At both ends of each of a transformer's three 10 kV windings, this insulation fills the space between the last turns and the end blocks and passes the clamping force on; 720 are needed a year. Measured from the coil's axis, the turns stand in packs at radii of 238.3 to 256.7, 264.9 to 283.3 and 291.5 to 300.7 mm, joined by 20 mm wide crossovers at 81°, and the blocks bear 28 mm beyond the turns, each 40 mm wide and reaching out to 300 mm, at 0° and every 36° from there, with one left out at the top. A 15.6 mm lead leaves the first pack at the top end and the last pack at the bottom end, both at 10°, while hot oil must flow through the ducts between packs and the screws may press a coil with 72 kN.

The piece has to continue every layer of turns to a flat, firm end without closing the oil ducts. Paper-board strip as thick as the conductor is wound in at the end of each layer, so it needs no tooling and follows the same radii and crossovers as the turns. It is 28 mm high, which brings it level with the seats of the blocks.

If the nine upper blocks put the whole 72 kN on this winding, the pressure is 72,000 / (9 × 40 × 45.3) = 4.4 MPa.

The first and last packs are open at 10° over a width of 34 mm. That leaves about 9 mm beside the lead, and the cut still passes the block at 0° by 4 mm, so the block keeps its full seat. Both openings are in every piece, so one pattern serves top and bottom. The middle pack stays whole.

The part in FreeCAD (millimetres):

```python
"""HV edge strip. Open in the first and the last pack, where the line or the star lead gets out."""

import FreeCAD as App
import Part
from FreeCAD import Vector

WINDING_H = 856
EDGE_H = 28  # edge strips, wound in at both ends of every layer
TURNS_H = WINDING_H - 2 * EDGE_H
STRIP_T = 8
MAIN_STRIP_T = 12
INNER_STRIP_T = 19.5
ARCH = 0.2  # of the next layer over the flat strips
DUCT, MAIN_DUCT = STRIP_T + ARCH, MAIN_STRIP_T + ARCH
CROSSOVER_W, CROSSOVER_AT = 20, 81  # where the conductor steps over a duct, between two strips
CYLINDER_R = (148, 151)
LV_TURNS, LV_FOIL, LV_STRANDS, LV_PAPER = 12, (TURNS_H, 1.1), 2, 0.3
LV_PACK = LV_TURNS / 2 * (LV_STRANDS * LV_FOIL[1] + LV_PAPER)
LV_BORE = CYLINDER_R[1] + INNER_STRIP_T + ARCH
LV_PACKS = [(r, r + LV_PACK) for r in (LV_BORE, LV_BORE + LV_PACK + DUCT)]
LV_OUTSIDE = LV_PACKS[-1][1]
BARRIER_T = 5
BARRIER_R = (LV_OUTSIDE + MAIN_DUCT, LV_OUTSIDE + MAIN_DUCT + BARRIER_T)
HV_LAYERS = (2, 2, 1)
HV_WIRE, HV_STRANDS, HV_COVER, HV_PAPER = (11.2, 3.55), 2, 0.8, 0.5  # one strand on the other, transposed in each layer
HV_LAYER = HV_STRANDS * (HV_WIRE[1] + HV_COVER) + HV_PAPER
HV_BORE = BARRIER_R[1] + MAIN_DUCT
HV_PACKS = [[HV_BORE + k * DUCT + sum(HV_LAYERS[:k + side]) * HV_LAYER for side in (0, 1)] for k in range(len(HV_LAYERS))]
LEAD_WAY, LEAD_CHANNEL = 10, 34  # the angle at which the line and star leads leave, and their way through the edge strips


def layers(packs, height):
    """The room that the packs of layers fill, joined where they step over each duct."""
    rings = [Part.makeCylinder(outer, height).cut(Part.makeCylinder(inner, height)) for inner, outer in packs]
    crossovers = [radial_block((inner + outer) / 2, 2 * DUCT, CROSSOVER_W, height, CROSSOVER_AT)
                  for (_, inner), (outer, _) in zip(packs, packs[1:])]
    return rings[0].multiFuse(rings[1:] + crossovers).removeSplitter()


def radial_block(radius, length, width, height, angle):
    block = Part.makeBox(length, width, height, Vector(radius - length / 2, -width / 2, 0))
    block.rotate(Vector(0, 0, 0), Vector(0, 0, 1), angle)
    return block


strip = layers(HV_PACKS, EDGE_H)
for inner, outer in (HV_PACKS[0], HV_PACKS[-1]):
    strip = strip.cut(radial_block((inner + outer) / 2, outer - inner + DUCT, LEAD_CHANNEL, EDGE_H, LEAD_WAY))

result = strip.removeSplitter()
Part.show(result)
```
